Where a robot's cable harness arrives at the elbow it needs support before it branches. Datum: the elbow axis, x forward, y left, z up, mm.

- Mounting: a machined pad facing right at y −129, with M8 threads at x 88 and 116, z 205. A lamp bracket shares these screws, on the outside.
- The harness is 36 mm thick. A P-clip with an M8 screw holds it at (−8, −108, 235), and from there it runs on toward (−45, −15, 256).
- A motor fills x 10 to 185, y ±65, z 200 to 330.
- Load: about 3 kg of harness, shaken by every move.
- Painted shop-floor surroundings; 800 a year.

The clip lies 96 mm behind the nearest screw, so the part has to reach back without drooping. One fold in 3 mm DC01 gives an angle: a horizontal shelf with its top at z 235 and an upright flange against the pad.

Forward, the flange is 45 mm high and takes the two 9 mm screw holes. Further back it is trimmed to a 23 mm lip, which still stiffens the shelf along its 245 mm length.

The shelf is deepest at the rear, reaching y −34, because the harness crosses there on its way inward. Beside the motor it stops at y −76, 11 mm clear of the motor's side. Laser cutting makes this notch without tooling. Tumbling takes off the burr that would chafe the sleeve, and powder coat protects the steel.

The model, in CadQuery:

```python
"""Cable shelf."""

import cadquery as cq

CLEAR = {3: 3.4, 4: 4.5, 5: 5.5, 6: 6.6, 8: 9, 10: 11, 12: 13.5, 16: 17.5, 20: 22}
SHEET, BEND_R = 3, 3
BRACKET_Y = -129
SHELF_Z = 235

BRACKET_SCREWS = [(88, 205), (116, 205)]
SHELF_CLIP = (-8, -108)

back = BRACKET_Y - SHEET
under = SHELF_Z - SHEET
bend_y, bend_z = BRACKET_Y + BEND_R, under - BEND_R

# Bent sheet
piece = (
    cq.Workplane("YZ", origin=(-115, 0, 0))
    .moveTo(back, 190)
    .lineTo(back, bend_z)
    .tangentArcPoint((bend_y, SHELF_Z), relative=False)
    .lineTo(-34, SHELF_Z)
    .lineTo(-34, under)
    .lineTo(bend_y, under)
    .tangentArcPoint((BRACKET_Y, bend_z), relative=False)
    .lineTo(BRACKET_Y, 190)
    .close()
    .extrude(245)
)

# Notch in the shelf
shelf_notch = (
    cq.Workplane("XY", origin=(0, 0, 200))
    .polyline([(-20, -20), (-20, -76), (140, -76), (140, -20)])
    .close()
    .extrude(40)
    .edges("|Z and <X and <Y")
    .fillet(12)
)

# Notch in the bracket flange
flange_notch = (
    cq.Workplane("XZ", origin=(0, -120, 0))
    .polyline([(-125, 180), (72, 180), (44, 212), (-125, 212)])
    .close()
    .extrude(20)
    .edges("|Y and >Z")
    .edges(">X")
    .fillet(10)
)

# Screw holes
bracket_holes = (
    cq.Workplane("XZ", origin=(0, -120, 0))
    .pushPoints(BRACKET_SCREWS)
    .circle(CLEAR[8] / 2)
    .extrude(20)
)
clip_hole = (
    cq.Workplane("XY", origin=(0, 0, under))
    .center(*SHELF_CLIP)
    .circle(CLEAR[8] / 2)
    .extrude(SHEET)
)

result = piece.cut(shelf_notch).cut(flange_notch).cut(bracket_holes).cut(clip_hole)
```
